A trailer mover's gear motor drives its track wheel by a short chain. When the wheel is moved to tension the belt, the motor must follow; this part carries it. Datum: motor axis on the gearbox's face; x towards the wheel, y up, z away from the gearbox.
- Gearbox: 62 mm, with a 36 mm boss 4 high and four M5 threads on a 52 mm circle, at 45 degrees to x.
- Travel: 3 mm either way along x.
- It lies on a fixed plate that ends at x −37. Two 12 mm tie ends stand up from it at x −52.25, y ±14, with 18 mm sleeves pressing from above, and it has M6 threads at x −79.25, y ±14.
- A mirrored unit works beyond x −97.25 and moves as well.
- The chain's nearest side is at z 9.5, and pulls 2.6 kN at z 18. Gearbox torque peaks at 66 N m.
- Rollers start 33 mm below the axis, the wheel at x 45.
- 2,000 a year.

It is a flat carrier with slots, so 8 mm 6061-T6 plate, laser-cut, with the screw seats milled afterwards.

The chain passes close over the face. With the plate 8 mm thick, 1.5 mm remains, so the four motor screws are countersunk flush. A 36.3 mm hole centres the gearbox on its boss.

Two slots, 12.4 mm wide, slide on the tie ends; two more, 6.6 mm wide, take the clamp screws. The ties stand side by side across the travel, so alone they would let the slide turn. The screws, 27 mm behind them, keep the motor square to about 1 degree either way. All allow the 3 mm each way. The chain pulls 14 mm outside the plate's middle, which makes 36 N m. Beside the tie slots 29 mm of metal is left, and there this bending makes 117 MPa. The gearbox's 66 N m bends the plate edgewise too, which adds 28 MPa, and the pull itself adds 11. That is 156 MPa in all, against a yield near 275.

The plate is 121 × 54 mm. Its inner end stops 4 mm short of the mid-line, so 2 mm still separates the two slides when both are fully in.

The part in FreeCAD (millimetres):

```python
"""Motor slide. About its motor. The ties guide it; their sleeves and two lock screws clamp it once the belt and then the chain are set."""

import math
import FreeCAD as App
import Part
from FreeCAD import Vector

CLEAR = {3: 3.4, 4: 4.5, 5: 5.5, 6: 6.6, 8: 9}
SINK = {4: 8.96, 5: 11.2, 6: 13.44}
WHEEL_X = 200
WHEEL_TEETH = 28
TAKE_UP = 3
CHAIN_CENTRES = 103.4
CHAIN_RISE = 180 / WHEEL_TEETH  # half a cog, so that both wheels mesh alike
MOTOR_X = WHEEL_X - CHAIN_CENTRES * math.cos(math.radians(CHAIN_RISE))
MOUNT_H = 54
SLIDE_FROM = 4
SLIDE_TO = 125
SLIDE_T = 8
LOCK_X = 18
MOTOR_BOSS = 36
MOTOR_PCD = 52
TIE_X = 45
TIE_SPREAD = 14
TIE_SPIGOT = 12


def polar(r, degrees):
    return r * math.cos(math.radians(degrees)), r * math.sin(math.radians(degrees))


def pairs(xs, y):
    return [(x, side * y) for side in (-1, 1) for x in xs]


def slot(x, y, travel, width, height):
    """A solid slot along x, centred on (x, y), with its base at z = 0."""
    a, b, r = x - travel / 2, x + travel / 2, width / 2
    wire = Part.Wire([
        Part.LineSegment(Vector(a, y - r, 0), Vector(b, y - r, 0)).toShape(),
        Part.Arc(Vector(b, y - r, 0), Vector(b + r, y, 0), Vector(b, y + r, 0)).toShape(),
        Part.LineSegment(Vector(b, y + r, 0), Vector(a, y + r, 0)).toShape(),
        Part.Arc(Vector(a, y + r, 0), Vector(a - r, y, 0), Vector(a, y - r, 0)).toShape(),
    ])
    return Part.Face(wire).extrude(Vector(0, 0, height))


def sunk_hole(m, through):
    """A countersunk clearance hole down from z = 0."""
    depth = (SINK[m] - CLEAR[m]) / 2
    head = Part.makeCone(CLEAR[m] / 2, SINK[m] / 2, depth, Vector(0, 0, -depth))
    shank = Part.makeCylinder(CLEAR[m] / 2, through - depth, Vector(0, 0, -through))
    return head.fuse(shank)


MOTOR_SCREWS = [polar(MOTOR_PCD / 2, 45 + 90 * k) for k in range(4)]


def motor_slide_blank():
    blank = Part.makeBox(SLIDE_TO - SLIDE_FROM, MOUNT_H, SLIDE_T, Vector(SLIDE_FROM - MOTOR_X, -MOUNT_H / 2, 0))
    blank = blank.makeFillet(6, [e for e in blank.Edges if abs(e.BoundBox.ZLength - SLIDE_T) < 0.01])
    cuts = [Part.makeCylinder(MOTOR_BOSS / 2 + 0.15, SLIDE_T)]
    for x, width in ((TIE_X, TIE_SPIGOT + 0.4), (LOCK_X, CLEAR[6])):
        for px, py in pairs([x - MOTOR_X], TIE_SPREAD):
            cuts.append(slot(px, py, 2 * TAKE_UP, width, SLIDE_T))
    return blank.cut(cuts)


slide = motor_slide_blank()
slide = slide.cut([sunk_hole(5, SLIDE_T).translated(Vector(x, y, SLIDE_T)) for x, y in MOTOR_SCREWS])

result = slide
Part.show(result)
```
